A battery module 390 long, 63 wide and 40.5 high needs its lid, with the upper half of a pull handle that stands 35 mm out and takes 150 N; the plastics rule is UL 94 V-0. From the rear end, centreline and underside, the lower half ends at 25.5 with a lip 0.9 thick and 2 high along the sides and front, and a tongue on each side at 372, 19 long at its foot and 13.1 at its top 29.6 up, fills the space below the side finger; the handle's halves meet at 20.25, 3 mm thread-forming screws come up to 33.8 at (11.5, ±23), (217, 0) and (381, 0), and a 2.2 mm tapping screw to 27.3 at (420.5, -2); 26.2 mm cells lie below with axes at ±13.5, 23.3 up, four to a row from 74.1 to 359.9 with gaps of 7, 11 and 7, held down by 3 mm foam that should be squeezed to about 2.1 and kept from sliding endwise. The bay has a key 5 wide and 3.5 high along the upper left edge, seen from the handle, for 200 from the rear, earthing fingers 4 wide come out at 372, through the top at ±8 and ±24 and each side 32.9 up, from a spring sheet that stands behind the front wall at 387.45, with skirts bent back under the roof to 384.1, and must not slide rearward, cooling air passes from end to end, and labels need a flat field 45 wide; 50,000 a year.

V-0 PC-ABS, injection moulded with 2 mm walls, gives lid, handle half and cell stops in one shot. I let the side finger windows and the end vents run down to the open rim, so a plain two-plate mould makes them without slides.

The roof's inner face is at 38.5 mm. The cells' tops are at 36.4, which leaves the foam its 2.1 mm. Pairs of 1.2 mm ribs hang 6.5 mm down into the gaps and past the row ends, with 0.4 mm play to each cell. The key gets a rebate 5.5 x 4 mm, 201.5 long. Its inner wall uses the empty corner beside the round cells.

Four 6 mm bosses come down to 25.5 and land on the lower half's towers. They set the height, while the outer rims stay 0.4 mm apart as an even line. A groove 0.4 mm deep runs round three sides of a 46 mm wide label field.

CAD program (CadQuery, mm):

```python
"""Upper shell."""

from math import radians, tan
import cadquery as cq

LENGTH, WIDTH, HEIGHT, WALL = 390, 63, 40.5, 2
DRAFT, RIB_DRAFT, CORNER_R, EDGE_R = 1, 0.5, 1, 0.5
SEAM, REVEAL = 25.5, 0.4
LIP, LIP_H, LIP_PLAY = 0.9, 2, 0.15  # lapped lip
KEY_L, KEY_W, KEY_H = 201.5, 5.5, 4
PANEL_X, PANEL_Y, PANEL_LINE, PANEL_DEPTH = 1.5, 24, 1, 0.4
FRONT_VENTS, FRONT_VENT_Z = ((-22.2, 7), (-12.7, 7), (10.6, 10.8)), (6.5, 35.5)  # y and width of each
REAR_VENT_W, REAR_VENT_Z = 5, (12, 37)
UPPER_VENTS = range(-21, 22, 7)
RIB = 1.2
MID = HEIGHT / 2
HANDLE_Y, HANDLE_W, HANDLE_OUT, ARM, BAR = -2, 7, 35, 4, 9
HANDLE_R, LOOP_R, ROOT_R = 5, 2.5, 3
PAD_OUT, PAD_H, PAD_FLARE = 7, 20, 3
ARM_POCKETS, ARM_WALL = ((4.5, 11.5), (12.7, 19.7), (20.9, 25)), 1.6
BAR_X = LENGTH + HANDLE_OUT - BAR / 2
FINGER_X = 372
FINGER_Y, FINGER_Z = (-24, -8, 8, 24), (-12.6, 12.6)
WINDOW_L, WINDOW_W, TONGUE_L = 13.5, 6.5, 19
SKIRT = 3.5
SHIELD_X = LENGTH - WALL - 0.55  # middle plane of the upright sheet that carries the fingers
SHIELD_STOPS = (-16, 16)
CELL_L = 65.2
CELL_Y = 13.5
PACK_X = 217
CELL_GAP = 7
MID_GAP = 11
ROWS = [PACK_X + side * (MID_GAP / 2 + CELL_L / 2 + k * (CELL_L + CELL_GAP))
        for side, k in ((-1, 1), (-1, 0), (1, 0), (1, 1))]
LINK_L = 10
LINK_OUT = 3.8
PACK_ENDS = ROWS[0] - CELL_L / 2, ROWS[-1] + CELL_L / 2
LINK_X = [PACK_ENDS[0] - LINK_OUT + LINK_L / 2, *[(a + b) / 2 for a, b in zip(ROWS, ROWS[1:])],
          PACK_ENDS[1] + LINK_OUT - LINK_L / 2]
STOP_L, STOP_H, STOP_Y, STOP_PLAY = 3, 6.5, 3, 0.4
PILOT = 2.4
BOSS_D = 6
BAR_PILOT = 1.75
TOWERS = [(11.5, -23), (11.5, 23), (PACK_X, 0), (381, 0)]


def slope(height, angle=DRAFT):
    return abs(height) * tan(radians(angle))


def block(places, length, width, z0, z1, angle=DRAFT, r=0):
    """Drafted blocks: length x width at z0, narrowing toward z1."""
    outline = cq.Sketch().rect(length, width)
    if r:
        outline = outline.vertices().fillet(r)
    solid = cq.Workplane("XY").placeSketch(outline).extrude(abs(z1 - z0), taper=angle)
    if z1 < z0:
        solid = solid.rotate((0, 0, 0), (1, 0, 0), 180)
    shape = solid.val()
    return cq.Workplane("XY", origin=(0, 0, z0)).pushPoints(places).eachpoint(lambda loc: shape.moved(loc))


def post(places, d, z0, z1):
    """Drafted bosses or cored holes: d across at z1, widening toward z0."""
    cone = cq.Solid.makeCone(d / 2 + slope(z1 - z0, RIB_DRAFT), d / 2, abs(z1 - z0),
                             cq.Vector(0, 0, 0), cq.Vector(0, 0, 1 if z1 > z0 else -1))
    return cq.Workplane("XY", origin=(0, 0, z0)).pushPoints(places).eachpoint(lambda loc: cone.moved(loc))


def make_loop_opening(top):
    """The room inside the handle's loop, as the shell lies with its floor down."""
    inner = BAR_X - BAR / 2
    wall_x = LENGTH + 0.05 + slope(SEAM - ARM)
    return (
        cq.Workplane("XZ")
        .polyline([(wall_x, ARM), (inner, ARM), (inner + slope(top - ARM), top), (wall_x - slope(top - ARM), top)])
        .close()
        .extrude(WIDTH / 2, both=True)
        .edges("|Y").edges("<Z").edges(">X").fillet(LOOP_R)
    )


def make_handle_half(rim):
    """One arm and half of the bar, with the finger pad on the near side and a root on the front wall."""
    near, far, outer = HANDLE_Y - HANDLE_W / 2, HANDLE_Y + HANDLE_W / 2, LENGTH + HANDLE_OUT
    pad_z, root_w = MID - PAD_H / 2, HANDLE_W + 2 * ROOT_R
    side = (
        cq.Workplane("XZ")
        .polyline([(LENGTH - 1, 0), (outer - slope(MID), 0), (outer, MID), (LENGTH + 1, MID),
                   (LENGTH + 1, ARM), (LENGTH - 1, ARM)])
        .close()
        .extrude(WIDTH / 2, both=True)
        .edges("|Y").edges("<Z").edges(">X").fillet(HANDLE_R)
    )
    handle = (
        cq.Workplane("YZ", origin=(LENGTH - 1, 0, 0))
        .polyline([(near, 0), (far, 0), (far + slope(MID), MID), (near - PAD_OUT - slope(PAD_H / 2), MID),
                   (near - PAD_OUT, pad_z), (near - PAD_FLARE, pad_z),
                   (near - slope(pad_z - PAD_FLARE), pad_z - PAD_FLARE)])
        .close()
        .extrude(HANDLE_OUT + 2)
        .intersect(side)
        .edges(cq.selectors.NearestToPointSelector((outer, near - PAD_OUT, MID - PAD_H / 4)))
        .fillet(0.8)
    )
    root = (
        cq.Workplane("XY", origin=(LENGTH + 1, HANDLE_Y, 0))
        .rect(2 * ROOT_R - 1, root_w)
        .extrude(ARM)
        .cut(cq.Workplane("XY", origin=(LENGTH + ROOT_R + 0.4, HANDLE_Y, 0))
             .rarray(1, root_w - 0.1, 1, 2).circle(ROOT_R).extrude(ARM))
    )
    # the wall leans back over the arm
    wall = cq.Workplane("XY", origin=(LENGTH, HANDLE_Y, ARM)).box(2, root_w, rim - ARM, centered=(True, True, False))
    handle = handle.union(root).union(wall).cut(make_loop_opening(HEIGHT))
    for x0, x1 in ARM_POCKETS:
        handle = handle.cut(block([(LENGTH + (x0 + x1) / 2, HANDLE_Y)], x1 - x0, HANDLE_W - 2 * ARM_WALL,
                                  ARM + LOOP_R, ARM_WALL, r=0.6))
    return handle.cut(block([(BAR_X + 0.2, near - PAD_OUT / 2 + 0.4)], BAR - 4, PAD_OUT - 3, MID, pad_z + WALL,
                            r=0.6))  # the pad is cored


def make_floor_windows():
    return block([(FINGER_X, y) for y in FINGER_Y], WINDOW_L + 0.1, WINDOW_W + 0.1, WALL, 0)


def make_trough(rim, vent_z):
    """What both shells share, floor down: walls, finger windows, front vents and half of the handle."""
    trough = block([(LENGTH / 2, 0)], LENGTH, WIDTH, rim, 0, r=CORNER_R).faces("<Z").edges().fillet(EDGE_R)
    cavity = (
        block([(LENGTH / 2, 0)], LENGTH - 2 * WALL, WIDTH - 2 * WALL, rim, WALL, r=CORNER_R)
        .faces("<Z").edges().fillet(EDGE_R)
    )
    trough = trough.union(make_handle_half(rim)).cut(cavity).cut(make_floor_windows())
    for y, width in FRONT_VENTS:
        trough = trough.cut(block([(LENGTH - 1, y)], 5, width, rim, vent_z, RIB_DRAFT))
    return trough.union(block([(SHIELD_X - SKIRT - 2.2, y) for y in SHIELD_STOPS], 4, RIB, WALL, WALL + 3, RIB_DRAFT))


def make_rim(depth, inside, z0, z1):
    """A ring along the seam, from so deep in the wall to so far inside it."""
    plane = cq.Workplane("XY", origin=(LENGTH / 2, 0, z0))
    outer = (
        plane.rect(LENGTH - 2 * (WALL - depth), WIDTH - 2 * (WALL - depth))
        .extrude(z1 - z0)
        .edges("|Z").fillet(CORNER_R + LIP - depth / 2)
    )
    inner = (
        cq.Workplane("XY", origin=(LENGTH / 2, 0, z0))
        .rect(LENGTH - 2 * (WALL + inside), WIDTH - 2 * (WALL + inside))
        .extrude(z1 - z0)
        .edges("|Z").fillet(CORNER_R)
    )
    return outer.cut(inner)


SILL = MID + FINGER_Z[1] - WINDOW_W / 2  # lower edge of the upper side windows


def make_key_rebate():
    return block([(0, -WIDTH / 2)], 2 * KEY_L, 2 * KEY_W, HEIGHT, HEIGHT - KEY_H)


rim, roof = SEAM + REVEAL, HEIGHT - WALL
shell = make_trough(HEIGHT - rim, HEIGHT - FRONT_VENT_Z[1]).mirror("XY", (0, 0, MID))

# Key rebate along the near top edge
shell = shell.union(block([((KEY_L + WALL + 1) / 2, (KEY_W + WALL + 1 - WIDTH) / 2)], KEY_L + WALL - 1,
                          KEY_W + WALL - 1, HEIGHT - 1, HEIGHT - KEY_H - WALL))
shell = shell.cut(make_key_rebate())

# Outline of the label panel
panel = (
    cq.Workplane("XY", origin=(PANEL_X, 0, HEIGHT - PANEL_DEPTH))
    .box(FINGER_X - PANEL_X, 2 * PANEL_Y, PANEL_DEPTH, centered=(False, True, False))
    .cut(cq.Workplane("XY", origin=(PANEL_X + PANEL_LINE, 0, HEIGHT - PANEL_DEPTH))
         .box(FINGER_X, 2 * (PANEL_Y - PANEL_LINE), PANEL_DEPTH, centered=(False, True, False)))
)
shell = shell.cut(panel)

# Seat of the lip, side windows open to the seam, rear vents
shell = shell.cut(make_rim(LIP + LIP_PLAY, 1, rim, SEAM + LIP_H + LIP_PLAY))
half = [(TONGUE_L / 2 + 0.2, SEAM), (WINDOW_L / 2 + 0.1, SILL), (WINDOW_L / 2, SILL + WINDOW_W)]
side_windows = (
    cq.Workplane("XZ", origin=(FINGER_X, 0, 0))
    .polyline([*half, *[(-x, z) for x, z in half[::-1]]])
    .close()
    .extrude(WIDTH, both=True)
)
shell = shell.cut(side_windows)
shell = shell.cut(block([(1, y) for y in UPPER_VENTS], 5, REAR_VENT_W, rim, REAR_VENT_Z[1], RIB_DRAFT))

# End stops of the cells, and screw bosses
stops = [(x, b - a - CELL_L - 2 * STOP_PLAY) for x, a, b in zip(LINK_X[1:], ROWS, ROWS[1:])]
stops += [(x + way * (STOP_L / 2 + STOP_PLAY), STOP_L) for x, way in zip(PACK_ENDS, (-1, 1))]
for x, length in stops:
    shell = shell.union(block([(x, y + dy) for y in (-CELL_Y, CELL_Y) for dy in (-STOP_Y, STOP_Y)],
                              length, RIB, roof, roof - STOP_H, RIB_DRAFT))
shell = shell.union(post(TOWERS, BOSS_D, roof, SEAM))
shell = shell.cut(post(TOWERS, PILOT - 0.1, SEAM, roof))
shell = shell.cut(post([(BAR_X, HANDLE_Y)], BAR_PILOT - 0.25, MID, HEIGHT - 3))

result = shell
```
